- Two-bladed propeller for a beginner's quadcopter, turning anticlockwise seen from above.
- Aim: 45 g of lift at 6,700 rpm from 5 mN·m.
- Datum: rotor axis, at the shoulder that the propeller rests on.
- Drive: a spigot 2.2 mm high, 4.4 mm round, with two flats 3.2 mm apart. The shoulder round it is 5.6 mm across.
- Fixing: one 1.7 × 5 mm pan-head screw from above, head 3.2 mm across, into the spigot.
- Room: the nearest rotor axis is 135 mm away and has a propeller of the same size. From 46 mm out the blades pass over the body, whose roof reaches up to datum height. A fixed cap lies 10 mm below the datum.
- It will hit walls and furniture, and should bend rather than break. Customers replace it themselves.

Lift for little torque calls for the largest disc that fits. At 127 mm, two neighbours keep 8 mm between their tips.

Polypropylene bends in a strike and springs back, where a stiffer plastic would snap. It is moulded in one piece.

The blade is widest about 20 mm out, at 16 mm seen from above, and narrows to about 8 mm near the tip. Its angle falls from about 21° there to 10° near the tip, because the outer blade moves faster. Thickness runs from 1.7 mm at the root to 0.9 mm, with edges of 0.7 mm so that the melt fills them. The outer blade rides at least 1.5 mm above datum height and so clears the roof.

The hub is an oval, 15 × 9.4 mm and 5.5 mm high, cored from below to walls of about 1.1 mm. Only beside the socket's two flats does it stay solid, about 3 mm thick, since two such walls would leave less than 1 mm between them for a core; slight sink marks may show there. Its socket takes the spigot's flats with 0.1 mm of play. The screw's head is sunk in a counterbore and clamps a 1.2 mm web.

The part in CadQuery (millimetres):

```python
"""Propeller A. Two blades on an oval hub; it turns anticlockwise, seen from above.

The datum, the shoulder under the hub, is at z = 52.
"""

import math
import cadquery as cq

DRAFT = 0.7
PROPELLER, HUB, HUB_BOTTOM, HUB_TOP, HUB_EYES = 127, (15, 9.4), 52, 57.5, 4.9
HUB_DISH, HUB_WALL = (12.6, 5.6, 0.4), 1.1  # sunken oval in the hub's top; the hub is cored from below
SPIGOT = 4.4
SPIGOT_TOP = 54.2
PROP_SEAT = 55.5
KEYS = {"A": (5, 3.2), "B": (3.8, 3.8)}  # two flats here, four for the clockwise propeller B: neither goes on the other's spigot
BLADE = [(3.6, 3.2, -3.2, 56.2, 53.2, 1.7), (9, 4.9, -5.4, 56.4, 52.2, 1.35), (14.5, 6.2, -8.4, 56.6, 50.8, 1.1), (20, 6.6, -9.7, 56.7, 50.3, 1),
         (28, 6.4, -8.6, 56.8, 51.1, 0.95), (38, 5.8, -6.2, 56.8, 52.9, 0.9), (48, 5.1, -4.8, 56.7, 54.1, 0.9), (57, 4.4, -4.1, 56.5, 54.8, 0.9),
         (61, 3.7, -4, 56.4, 55, 0.9), (PROPELLER / 2 - 0.1, 1.4, -3.7, 56, 55.1, 0.9)]
BLADE_EDGE, CAMBER = 0.7, 0.03  # edges as thick as the melt needs


def lean(height, angle=DRAFT):
    return abs(height) * math.tan(math.radians(angle))


def well(mouth, seat, out, d, clear):
    """A screw's counterbore and its clearance hole."""
    profile = [(0, mouth), (d / 2 + lean(seat - mouth, 0.55), mouth), (d / 2, seat), (clear / 2, seat), (clear / 2, out), (0, out)]
    return cq.Workplane("XZ").polyline(profile).close().revolve(360, (0, 0, 0), (0, 1, 0))


def between(rows, at):
    """The row at a place along the first column, on curves that never overshoot."""
    rates = [[(v - u) / (b[0] - a[0]) for u, v in zip(a, b)] for a, b in zip(rows, rows[1:])]
    slopes = [rates[0], *([2 * p * q / (p + q) if p * q > 0 else 0 for p, q in zip(a, b)] for a, b in zip(rates, rates[1:])), rates[-1]]
    k = min(max(sum(r[0] <= at for r in rows) - 1, 0), len(rows) - 2)
    h = rows[k + 1][0] - rows[k][0]
    t = (at - rows[k][0]) / h
    return [(1 + 2 * t) * (1 - t) ** 2 * a + t * (1 - t) ** 2 * h * p + t * t * (3 - 2 * t) * b + t * t * (t - 1) * h * q
            for a, b, p, q in zip(rows[k], rows[k + 1], slopes[k], slopes[k + 1])]


def spread(start, end, count):
    return [start + (end - start) * k / (count - 1) for k in range(count)]


def spigot(hand, grow, top):
    """The drive's spigot or, grown by the play, the socket for it; its flats carry the torque."""
    x, y = (across + grow for across in KEYS[hand])
    flats = cq.Workplane("XY", origin=(0, 0, HUB_BOTTOM)).rect(x, y).extrude(top - HUB_BOTTOM)
    return (
        cq.Workplane("XY", origin=(0, 0, HUB_BOTTOM))
        .circle((SPIGOT + grow) / 2)
        .extrude(top - HUB_BOTTOM)
        .intersect(flats)
    )


BLADE_STATIONS = [*spread(BLADE[0][0], BLADE[-3][0], 12), BLADE[-2][0] - 1, BLADE[-2][0] + 1, BLADE[-1][0]]


def blade_line(radius, rise=0.0):
    """Leading edge, crest and trailing edge of the blade's middle, or of a face so much of its thickness above."""
    _, lead, trail, high, low, thick = between(BLADE, radius)
    crest = cq.Vector(radius, (lead + trail) / 2, (high + low) / 2 + CAMBER * (lead - trail) + rise * thick)
    return cq.Vector(radius, lead, high + rise * BLADE_EDGE), crest, cq.Vector(radius, trail, low + rise * BLADE_EDGE)


def blade_section(radius):
    upper, lower = blade_line(radius, 0.5), blade_line(radius, -0.5)

    def curve(points):
        return cq.Edge.makeBezier([points[0], points[1] * 2 - (points[0] + points[2]) * 0.5, points[2]])

    return cq.Wire.assembleEdges(
        [curve(upper), cq.Edge.makeLine(upper[2], lower[2]), curve(lower[::-1]), cq.Edge.makeLine(lower[0], upper[0])]
    )


HUB_MID, HUB_CORE = (HUB_BOTTOM + HUB_TOP) / 2, HUB_TOP - HUB_DISH[2] - HUB_WALL
hand = "A"

blade = cq.Workplane(obj=cq.Solid.makeLoft([blade_section(r) for r in BLADE_STATIONS]))

hub = cq.Workplane("XY")
for z, inset in ((HUB_BOTTOM, 0.6), (HUB_BOTTOM + 0.2, 0.25), (HUB_BOTTOM + 0.7, 0.03), (HUB_MID, 0), (HUB_TOP - 0.35, 0.04), (HUB_TOP, 0.4)):
    hub = hub.copyWorkplane(cq.Workplane("XY", origin=(0, 0, z))).ellipse(HUB[0] / 2 - inset, HUB[1] / 2 - inset)
hub = hub.loft(ruled=True)

dish = (
    cq.Workplane("XY", origin=(0, 0, HUB_TOP))
    .ellipse(HUB_DISH[0] / 2, HUB_DISH[1] / 2)
    .extrude(-HUB_DISH[2])
)

core_outline = (
    cq.Sketch()
    .ellipse(HUB[0] / 2 - HUB_WALL, HUB[1] / 2 - HUB_WALL)
    .circle(SPIGOT / 2 + HUB_WALL, mode="s")
    .rect(SPIGOT - 0.4, HUB[1], mode="s")
    .clean()
)
core = (
    cq.Workplane("XY", origin=(0, 0, HUB_BOTTOM))
    .placeSketch(core_outline)
    .extrude(HUB_CORE - HUB_BOTTOM, taper=DRAFT)
)

eyes = (
    cq.Workplane("XY", origin=(0, 0, HUB_TOP))
    .pushPoints([(HUB_EYES, 0), (-HUB_EYES, 0)])
    .circle(1)
    .extrude(HUB_CORE - HUB_TOP)
)

result = (
    hub.union(blade)
    .union(blade.rotate((0, 0, 0), (0, 0, 1), 180))
    .cut(dish)
    .cut(spigot(hand, 0.1, SPIGOT_TOP + 0.1))
    .cut(well(HUB_TOP, PROP_SEAT, HUB_BOTTOM + 1, 3.6, 1.9))
    .cut(core)
    .cut(eyes)
)
```
